A thumb on either of two equal wheels drives the piston of a burette, which moves 19.8 mm for each turn, 45 mm for a filling and 0.044 mm for 0.01 ml. The thumb must travel at least 0.3 mm for each 0.01 ml and at most 500 mm for a filling, and needs no more than 5 N against a starting torque of 85 N mm. Each wheel sits on a steel shaft of 5.97 mm, whose knurled end of 5.58 mm reaches from 51 to 64 mm from the middle, beside a housing that ends at 33 mm with a radius of 27.8 mm; it must pass 300 N mm to the shaft and bear reagent on the fingers, and 6,000 are needed a year.

The travel limits allow a radius between 21.5 and 35 mm. I chose 27.8 mm, flush with the housing. One step is then 2π x 27.8 x 0.044 / 19.8 = 0.39 mm at the rim, a filling takes 397 mm, and the start needs 85 / 27.8 = 3.1 N.

The wheel is moulded in polypropylene, which bears the reagents. It is hollow from the side that faces the housing, with rim and web about 2 mm thick.

A knob some 15 mm across stands out in the middle. It holds most of the 12 mm long seat for the knurl, where 300 N mm become 300 / 2.8 = 107 N. The seat is drilled to 5.5 mm for a press fit of 0.08 mm. As moulded, its draft of 0.8° would change the diameter by 0.34 mm over that length, and only one end would grip.

Nearer the housing the bore is wider and clears the shaft.

The part in OpenSCAD (millimetres):

```openscad
// Handwheel. z = 0 is its open side, 33.8 mm from the shaft's middle, and z points away from the housing.

$fn = 180;

WALL = 2;
DRAFT = 0.8;
POD_END_R = 27.8;
POD_HALF = 33;
WHEEL_GAP = 0.8;
WHEEL_L = 20.7;
WHEEL_KNOB = 33.7;
SHAFT_D = 5.97;
SHAFT_HALF = 64;
WHEEL_BORE = 5.5;
KNURL_L = 12;

function unit(v) = v / norm(v);

// The points of an arc of radius r that rounds corner p between its neighbours.
function corner(before, p, after, r) =
    let (
        a = unit(before - p),
        b = unit(after - p),
        half = acos(a * b) / 2,
        centre = p + unit(a + b) * r / sin(half),
        start = p + a * r / tan(half) - centre,
        from = atan2(start[1], start[0]),
        sweep = (180 - 2 * half) * sign(cross(-a, b)),
        steps = max(8, ceil(abs(sweep) * $fn / 360))
    )
    [for (i = [0 : steps]) centre + r * [cos(from + sweep * i / steps), sin(from + sweep * i / steps)]];

// A closed profile through [u, v], or [u, v, corner radius].
module outline(points) {
    n = len(points);
    xy = [for (p = points) [p[0], p[1]]];
    polygon([
        for (i = [0 : n - 1])
            each len(points[i]) > 2
                ? corner(xy[(i + n - 1) % n], xy[i], xy[(i + 1) % n], points[i][2])
                : [xy[i]]
    ]);
}

// A round bore from z = 0 up to end, which widens downwards by the draft.
module rod(d, end, draft = 0) {
    cylinder(h = end, r1 = d / 2 + end * tan(draft), r2 = d / 2);
}

drilled = true;

r = POD_END_R;
hub = 2;
end = SHAFT_HALF - POD_HALF - WHEEL_GAP;

module wheel() {
    difference() {
        rotate_extrude()
            outline([
                [r, 0],
                [r - 0.45, 11, 100],
                [r - 1.5, WHEEL_L, 3],
                [21.5, WHEEL_L, 3],
                [18, WHEEL_L - 0.8, 8],
                [7.6, WHEEL_L + 0.3, 2.5],
                [7.2, WHEEL_KNOB, 1.2],
                [0, WHEEL_KNOB + 0.2],
                [0, hub],
                [5, hub],
                [5.3, WHEEL_L - 1],
                [18, WHEEL_L - 2.8],
                [r - 3.3, WHEEL_L - WALL, 1.5],
                [r - 2.4, 11],
                [r - WALL, 0]
            ]);
        rod(SHAFT_D + 0.1, end - KNURL_L, DRAFT);
        rod(WHEEL_BORE - 0.5, end + 1.7, DRAFT);
        if (drilled)
            rod(WHEEL_BORE, end);  // pressed on the shaft's knurl
    }
}

wheel();
```
